One of a pair of levers that swing a gripper through 90 degrees at the foot of a robot's column; 300 a year of this hand.

Datum (mm): swing axis at x 0, z 0, gripper hanging down; y 0 is the pair's middle. The lever turns on a 20 x 42 x 12 ball bearing, whose outer side lies at y −40. A 16 mm pin at x 35, z 60.6 joins both levers; an air cylinder pushes it with up to 1,870 N, its eye filling y ±10.5. The gripper's plate meets the lever at z −68, with M6 screws at x ±20, y −30 and a 6 mm dowel between them.

The swing carries the gripper toward −x. At 90 degrees a fixed M10 screw tip, pointing down at x −31.5, z 32, stops this lever alone, against up to 111 Nm. The screw's boss fills x −45 to −18, z 48 to 76 in the lever's plane.

The lever joins three interfaces in one plane: bearing, crank pin and foot. I mill it from 20 mm 6061 plate, between y −40 and −20, which leaves 9.5 mm to the cylinder's eye. Bearing seat and pin hole are made in one set-up, because their distance and parallelism decide whether the pair runs free.

The bearing presses into a 41.98 mm seat, 12 mm deep, against an 8 mm shoulder bored to 36.

The foot is 64 mm wide. Its −x edge lies 32 mm from the axis; after 90 degrees this edge faces up and meets the stop screw. At 111 Nm and 31.5 mm the tip presses with 3.5 kN, about 58 MPa on the aluminium.

Above the axis the outline steps back to x 4, so the crank clears the stop screw's boss by 22 mm. The two M6 threads run 17 mm into the foot, with a reamed 6 mm dowel hole between them.

The part in build123d (millimetres):

```python
"""Front swing arm."""

import math
from dataclasses import dataclass, field, replace
from itertools import product as every
from build123d import *

EX, EY, EZ = Vector(1, 0, 0), Vector(0, 1, 0), Vector(0, 0, 1)
ARM_Y = 3745
BEARING_D = 42
BEARING_W = 12
BEARING_SEAT = BEARING_D - 0.02  # N7
SHOULDER_D = 36
WRIST_X, WRIST_Z, TOOL_DROP = 445, 115, 80  # the tool swings toward -x
CRANK, CRANK_START, CRANK_PIN_D = 70, 60, 16  # it starts 60 degrees above level
FORK_GAP = 84
SWING_T = 20
SHIM_T = 2
SWING_R, CRANK_BACK = 32, 4  # the foot's edge, which meets the stop screw, and the crank's, which clears the screw's boss
TOOL_T = 12
PITCH = {3: 0.5, 4: 0.7, 5: 0.8, 6: 1, 8: 1.25, 10: 1.5, 12: 1.75, 16: 2}
CLEARANCE = {3: 3.4, 4: 4.5, 5: 5.5, 6: 6.6, 8: 9, 10: 11, 12: 13.5}
COUNTERBORE = {4: 8, 5: 10, 6: 11, 8: 14, 10: 18, 12: 20}
CLINCH = {4: (5.4, 7.9, 2), 5: (6.4, 8.7, 2), 6: (8.7, 11, 4)}  # shank, body, height
CAP, BUTTON, HEX = "ISO4762", "ISO7380", "ISO4017"
SCREW_KINDS = {CAP: "Cap screw", BUTTON: "Button screw", HEX: "Hexagon bolt"}
HERE, LEAD_IN, PIN_D = Location(), 0.5, 6


def about(middle, half):
    return middle - half, middle + half


def facing(way, xs, ys, zs):
    """A place at each combination of the coordinates, with its z along way."""
    return [Plane(p, z_dir=way).location for p in every(*(v if isinstance(v, (tuple, list, range)) else [v] for v in (xs, ys, zs)))]


def within(frame, places):
    return [frame.inverse() * p for p in places]


def point(place):
    return [round(v, 3) for v in place.position]


def rod(d, start, end, places=(HERE,), mode=Mode.ADD):
    with Locations(*[p * Pos(0, 0, (start + end) / 2) for p in places]):
        Cylinder(d / 2, abs(end - start), mode=mode)


def hole(d, start, end, places=(HERE,)):
    rod(d, start, end, places, Mode.SUBTRACT)


def seat(d, floor, mouth, places=(HERE,)):
    """A bore that something fits in, with a lead-in at its mouth."""
    hole(d, floor, mouth, places)
    with Locations(*[p * Pos(0, 0, mouth) * Rot(180 * (mouth < floor), 0, 0) for p in places]):
        Cone(d / 2, d / 2 + LEAD_IN, LEAD_IN, align=(Align.CENTER, Align.CENTER, Align.MAX), mode=Mode.SUBTRACT)


def outline(*corners):
    """A polygon through (u, v) or (u, v, corner radius)."""
    with BuildSketch() as sketch:
        Polygon(*[c[:2] for c in corners], align=None)
        for u, v, r in (c for c in corners if len(c) > 2):
            fillet(sketch.vertices().sort_by_distance((u, v, 0))[0], r)
    return sketch.sketch


def prism(sketch, plane, start, end, mode=Mode.ADD):
    """The sketch on that plane, extruded from start to end along its normal."""
    extrude(plane.offset(start) * sketch, end - start, dir=plane.z_dir, mode=mode)


@dataclass
class Bolts:
    """Screws of one size. Each place lies on the face of the tapped piece, with z toward the head."""

    d: int
    length: int
    grip: float
    at: list
    standard: str = CAP
    copies: list = field(default_factory=list)

    @property
    def name(self):
        return f"{SCREW_KINDS[self.standard]} M{self.d}x{self.length}"

    def on(self, *frames):
        return replace(self, at=[f * p for f in frames for p in self.at])

    def clear(self, frame=HERE, thick=None, start=0, play=0):
        """Clearance holes, counterbored where the piece is thicker than the grip."""
        places, thick = within(frame, self.at), thick or self.grip
        hole(CLEARANCE[self.d] + play, start, thick, places)
        if thick > self.grip:
            hole(COUNTERBORE[self.d], self.grip, thick, places)

    def tap(self, frame=HERE, through=None, start=0):
        """Tapped holes: through a wall, or blind with room for the tap."""
        places, pitch = within(frame, self.at), PITCH[self.d]
        depth = through or math.ceil(self.length - self.grip + 1.5 * pitch)
        hole(self.d, -start, -start - depth, places)
        if not through:
            hole(round(self.d - pitch, 1), -depth, -depth - math.ceil(2 * pitch), places)

    def clinch(self, frame, thick):
        """Holes for clinch nuts, in sheet that is too thin to tap."""
        hole(CLINCH[self.d][0], -thick, 0, within(frame, self.at))

    def threads(self, depth, frame=HERE):
        return [thread(self.d, p, -depth) for p in within(frame, self.at)]


def thread(d, place, length, male=False, pitch=None):
    return {"male": male, "d": d, "pitch": pitch or PITCH[d], "from": point(place), "to": point(place * Pos(0, 0, length))}


def crank_pin(swing):
    angle = math.radians(CRANK_START - swing)
    return Vector(WRIST_X + CRANK * math.cos(angle), ARM_Y, WRIST_Z + CRANK * math.sin(angle))


WRIST = Pos(WRIST_X, ARM_Y, WRIST_Z)
PIN_SUNK = 8
SWING_OUT = FORK_GAP / 2 - SHIM_T
SWING_Y = SWING_OUT - SWING_T / 2
TOOL = WRIST * Pos(0, 0, -TOOL_DROP)
TOOL_BOLTS = Bolts(6, 20, 5, facing(-EZ, about(0, 20), about(0, SWING_Y), TOOL_T)).on(TOOL)
SWING_PINS = [TOOL * p for p in facing(-EZ, 0, about(0, SWING_Y), TOOL_T)]
ACROSS_Y = Plane((0, 0, 0), x_dir=EX, z_dir=-EY)  # sketches in x and z; the normal points to -y
side = -1

foot, outward, r, pin = TOOL_T - TOOL_DROP, facing(EY, 0, 0, 0), SWING_R, crank_pin(0) - WRIST.position
top = pin.Z + 20
with BuildPart() as arm:
    corners = [(-r, foot), (r, foot), (r, -20, 30), (pin.X + 23, top, 18), (CRANK_BACK, top, 8), (CRANK_BACK, r, 8), (-r, r, 26)]
    prism(outline(*corners), ACROSS_Y, -SWING_OUT, SWING_T - SWING_OUT)
    hole(SHOULDER_D, 0, SWING_OUT, outward)
    seat(BEARING_SEAT, SWING_OUT - BEARING_W, SWING_OUT, outward)
    seat(CRANK_PIN_D, SWING_OUT, SWING_OUT - SWING_T, facing(EY, *pin))
    TOOL_BOLTS.tap(WRIST)
    seat(PIN_D, -PIN_SUNK - 2, 0, within(WRIST, SWING_PINS))
    if side < 0:
        mirror(about=Plane.XZ, mode=Mode.REPLACE)

result = arm.part
```
